A clockwork doll must stop when it is lifted. Its motor then drops, and this ring on the governor's arbor lands on a fixed rubber-covered wire.

- The arbor's seat is 3.03 mm in diameter and 4 mm long, from the end of the pinion; beyond it the arbor is 2.9 mm thick.
- The wire crosses below at right angles. Its rubber is 3.5 mm thick and sits 0.5 mm to one side of the seat's middle. Its height will be set to suit the ring.
- The governor's bronze leaf is fixed to the ring's free end. The leaf's foot is 7.8 mm long, with a 3.1 mm hole.
- The ring lands with 5 N, and must hold 2.8 N mm. A hand lever can press the wire on it with about 7 N.
- It turns at up to 2,700 rpm, so it must run true.
- 1,500 a year.

Grip grows with radius, so I start there. With 5 N and a friction of about 0.5 on rubber, a radius of 5 mm holds 12.5 N mm, over four times the 2.8 needed, which leaves something for oil on the rubber. The end face, 9.4 mm across inside its chamfer, also backs the whole 7.8 mm foot of the leaf for soldering.

A width of 4 mm fills the seat, and the rubber touches it well inside its edges.

Free-cutting brass turns cleanly and takes solder. The bore is reamed to 3 mm and pressed on the arbor with 0.03 mm of interference, so the ring runs true at speed. Both ends have 0.3 mm chamfers, which keep sharp corners off the rubber.

The model, in CadQuery:

```python
"""Governor collar. z runs along the arbor from the middle of the motor: the pinion ends, and the collar begins, at z = -7.5."""

import cadquery as cq

THIRD_X = -10.7
GOVERNOR_LEAVES = (THIRD_X - 0.5, -7.5)
COLLAR_D = 10
COLLAR_W = 4

collar = (
    cq.Workplane("XY", origin=(0, 0, GOVERNOR_LEAVES[1]))
    .circle(COLLAR_D / 2)
    .extrude(COLLAR_W)
    .edges("%CIRCLE")
    .chamfer(0.3)
    .faces(">Z")
    .workplane()
    .hole(3)
)

result = collar
```
